Body-side half of the hinge for a quadcopter's front left arm. Datum: middle of the block on the arm's axis; x out along the open arm, y left, z up.

- Body plates lie at z = ±14, with M3 clearance holes at (-10, ±11).
- Hinge post at (0, 10): 4.97 mm, and 5.02 mm over its top 3.5 mm.
- The arm's knuckle is 20.9 mm high over its bushes. It must stop open with its back face at x = -5.7, and again after 128° of folding, when its side meets the point (-5.7, 16).
- A sprung pin in the knuckle, 20 mm from the post, drops 3 mm below z = -10.5. Its nose is 4.6 mm across at that level and tapers 6° a side. It must drop in by itself at both ends, without play.
- Three motor leads in 2.9 mm sleeves pass inward: two on top, one near the axis.
- Loads: 33 N m upward bending in a landing; 400 N sideways on the pin.
- Outdoors, dusty. 300 a year.

The block is a clevis that also has to guide and catch the pin. I mill it from 7075-T6 and anodise it: the pin rubs on it, and the landing puts 33 N m / 24.5 mm = 1.3 kN on each jaw.

The jaws are 3.5 mm thick and 21 mm apart, which leaves the knuckle 0.1 mm of play. The lower jaw spreads into a track of 24 mm radius round the post, so the pin always has a floor to ride on. Its two 5 mm holes lie 0.2 mm toward their stops; the tapered nose then wedges the arm tight.

The back wall, 9.3 mm thick, is both stops: its face when open, its corner when folded. It also holds the M3 threads, 8.5 mm deep from top and bottom.

An 8 mm channel between the two top towers takes two leads. The third has an 8 mm bore, countersunk at both ends so that no edge cuts its sleeve.

The model, in build123d:

```python
"""Root block left."""

import functools
import math
from build123d import *

DOWN = (Align.CENTER, Align.CENTER, Align.MAX)
LEAD_IN = 0.3
FRONT_FOLD = 128
BLOCK_W, BLOCK_H, BLOCK_BACK, BLOCK_WALL, JAW_GAP = 32, 28, 15, 5.7, 21
PIVOT_SIDE = 10
PIVOT_D = 5
JAW_R, JAW_T = BLOCK_W / 2 - PIVOT_SIDE, (BLOCK_H - JAW_GAP) / 2
TRACK_R, TRACK_OVERRUN, TRACK_FILLET, TRACK_CORNER = 24, 14, 5.5, 3
TOWER_X, TOWER_SIDE, TOWER_DEEP, TOWER_R = -10, 11, 8.5, 2
KNUCKLE_H = 20
WIRE_BORE, WIRE_BORE_Z, WIRE_SINK, CHANNEL_R = 8, 1, 9.8, 3
NOSE_D = 4.6
LOCK_HOLE = 5
TOWERS = [(TOWER_X, TOWER_SIDE), (TOWER_X, -TOWER_SIDE)]


def lead_in(at, way, d):
    """The chamfer at the mouth of a hole that runs from at along way."""
    return Plane(at, z_dir=way) * Solid.make_cone(d / 2 + LEAD_IN, d / 2, LEAD_IN)


def round_pivot(radius, turn):
    """A point so far from the pivot, and turned so far from the open lock's line."""
    return radius * math.sin(math.radians(turn)), PIVOT_SIDE - radius * math.cos(math.radians(turn))


def lock_holes(fold):
    """Open and folded. Each lies off the pin toward its stop."""
    lead = math.degrees((LOCK_HOLE - NOSE_D) / 2 / (2 * PIVOT_SIDE))
    return [round_pivot(2 * PIVOT_SIDE, turn) for turn in (-lead, fold + lead)]


def track_arc(fold):
    return math.degrees(math.acos(TRACK_R / (PIVOT_SIDE + BLOCK_W / 2))), fold + TRACK_OVERRUN


def block_outline(fold):
    """The lower jaw is a track under the lock pin's whole arc: the pin rides on it and drops in by itself."""
    edge, (start, end) = BLOCK_W / 2, track_arc(fold)
    with BuildSketch(mode=Mode.PRIVATE) as outline:
        with BuildLine():
            Polyline(round_pivot(TRACK_R, end), (JAW_R, edge), (-BLOCK_BACK, edge), (-BLOCK_BACK, -edge), (0, -edge), round_pivot(TRACK_R, start))
            RadiusArc(round_pivot(TRACK_R, start), round_pivot(TRACK_R, end), -TRACK_R)
        make_face()
        for at, radius in ((round_pivot(TRACK_R, end), TRACK_CORNER), ((JAW_R, edge), TRACK_FILLET), ((0, -edge), TRACK_FILLET)):
            fillet(outline.vertices().sort_by_distance(at)[0], radius)
        fillet(outline.vertices().group_by(Axis.X)[0], TOWER_R)
    return outline.sketch


def wall_outline():
    with BuildSketch(mode=Mode.PRIVATE) as outline:
        with Locations((-BLOCK_BACK, 0)):
            Rectangle(BLOCK_BACK - BLOCK_WALL, BLOCK_W, align=(Align.MIN, Align.CENTER))
        fillet(outline.vertices().group_by(Axis.X)[0], TOWER_R)
    return outline.sketch


def tower_outlines():
    """The lock's tower, and the pivot's with the upper jaw. Two phase leads lie in the channel between them, and wind round the jaw as the arm folds."""
    channel = PIVOT_SIDE - JAW_R
    with BuildSketch(mode=Mode.PRIVATE) as towers:
        add(wall_outline())
        with Locations((0, PIVOT_SIDE)):
            Rectangle(BLOCK_WALL, 2 * JAW_R, align=(Align.MAX, Align.CENTER))
            Circle(JAW_R)
        Rectangle(2 * BLOCK_W, 2 * channel, mode=Mode.SUBTRACT)
        fillet(towers.vertices().filter_by(lambda v: abs(abs(v.Y) - channel) < 0.01 and (v.Y < 0 or v.X < -BLOCK_WALL - 1)), CHANNEL_R)
    return towers.sketch


@functools.cache
def fold_block(fold):
    top, (start, end) = BLOCK_H / 2, track_arc(fold)
    with BuildPart() as block:
        extrude(Pos(0, 0, -top) * block_outline(fold), amount=JAW_T, dir=(0, 0, 1))
        with BuildSketch(Plane((0, PIVOT_SIDE, 0), x_dir=Vector(0, -1).rotate(Axis.Z, start), z_dir=Vector(-1, 0).rotate(Axis.Z, start))):
            with Locations((TRACK_R, -JAW_GAP / 2)):
                RegularPolygon(LEAD_IN, 4)  # leads the knuckle in
        revolve(axis=Axis((0, PIVOT_SIDE, 0), (0, 0, 1)), revolution_arc=end - start, mode=Mode.SUBTRACT)
        extrude(wall_outline(), amount=KNUCKLE_H / 2)
        extrude(wall_outline(), amount=-top)
        extrude(Pos(0, 0, KNUCKLE_H / 2) * tower_outlines(), amount=top - KNUCKLE_H / 2, dir=(0, 0, 1))
        with Locations((-BLOCK_WALL, 0, 0)):
            Box(BLOCK_W, 2 * BLOCK_W, JAW_GAP, align=(Align.MIN, Align.CENTER, Align.CENTER), mode=Mode.SUBTRACT)
        with Locations(Location((JAW_R, 0, JAW_GAP / 2), (0, 45, 0))):
            Box(LEAD_IN * 2, BLOCK_W, LEAD_IN * 2, mode=Mode.SUBTRACT)
        with Locations(*[Plane((x, 0, WIRE_BORE_Z), z_dir=(way, 0, 0)) for x, way in ((-BLOCK_WALL, 1), (-BLOCK_BACK, -1))]):
            CounterSinkHole(WIRE_BORE / 2, WIRE_SINK / 2, BLOCK_BACK, 90)  # the middle phase lead
        with Locations((0, PIVOT_SIDE, 0)):
            Cylinder(PIVOT_D / 2, BLOCK_H, mode=Mode.SUBTRACT)
        add(lead_in((0, PIVOT_SIDE, top), (0, 0, -1), PIVOT_D), mode=Mode.SUBTRACT)
        with Locations(*lock_holes(fold)):
            Cylinder(LOCK_HOLE / 2, top, align=DOWN, mode=Mode.SUBTRACT)
        with Locations(*[(x, y, z * (top - TOWER_DEEP / 2)) for x, y in TOWERS for z in (1, -1)]):
            Cylinder(1.5, TOWER_DEEP, mode=Mode.SUBTRACT)
    return block.part


result = fold_block(FRONT_FOLD)
```
